- The fixed half of a small voice-coil actuator: this part holds the magnet and leads its flux back round the coil.
- Datum: the foot face, on the actuator's axis.
- Magnet: neodymium, 20 mm wide, 10 mm high, with a 5 mm steel pole disc on top. It must be centred.
- Coil former: 24 mm inside and 32 mm outside, reaching down to 12.5 mm above the datum. It may be up to 1.9 mm off axis, and moves 1.1 mm along it. It must never touch.
- The former's flange begins 25.5 mm above the datum.
- The foot stands in a recess 40.1 mm wide and 1 mm deep, or flat on a bracket. An M5 screw enters on the axis by up to 6.2 mm.
- Force 2 N; indoor air.
- 1,600 a year.

The flux needs a closed iron path, so the cup is turned from free-cutting steel 11SMnPb30 and zinc plated.

The outside is 40 mm, to fit the recess. A 36 mm bore leaves 2 mm round the former, just over its 1.9 mm error. The remaining wall is 2 mm thick, or 239 mm². Even at 1 T in the magnet's 314 mm², it would carry 1.3 T, which this steel can take.

The floor is 7 mm thick under the magnet. It holds the M5 thread, and a screw that enters 6.2 mm stops 0.8 mm short of the magnet. A 20.1 mm seat, 1 mm deep, centres the magnet, which is bonded in. Seat and bore are cut in one chucking, so the gap is even.

The cup is 22 mm high, level with the pole disc's top and 3.5 mm below the former's flange. A 0.6 mm chamfer at the mouth leads the coil in.

The part in build123d (millimetres):

```python
"""Magnet cup."""

from build123d import *

BREAK = 0.4
UNIT_D = 40
CUP_FLOOR = 7
CUP_BORE = 36
CUP_LEAD_IN = 0.6
MAGNET_D = 20
MAGNET_H = 10
POLE_H = 5
CUP_H = CUP_FLOOR + MAGNET_H + POLE_H


def boss(d, z0, z1, mode=Mode.ADD):
    with Locations((0, 0, (z0 + z1) / 2)):
        Cylinder(d / 2, abs(z1 - z0), mode=mode)


def bore(d, z0, z1):
    boss(d, z0, z1, Mode.SUBTRACT)


def rims(builder, *wanted):
    """The round edges about the z axis with these (diameter, z)."""
    return [e for e in builder.edges().filter_by(GeomType.CIRCLE) for d, z in wanted if abs(2 * e.radius - d) < 0.1 and (e.arc_center - Vector(0, 0, z)).length < 0.01]


with BuildPart() as p:
    boss(UNIT_D, 0, CUP_H)
    chamfer(rims(p, (UNIT_D, 0), (UNIT_D, CUP_H)), BREAK)
    bore(CUP_BORE, CUP_FLOOR + 1, CUP_H)
    chamfer(rims(p, (CUP_BORE, CUP_H)), CUP_LEAD_IN)
    bore(MAGNET_D + 0.1, CUP_FLOOR, CUP_H)
    Hole(5 / 2)

result = p.part
```
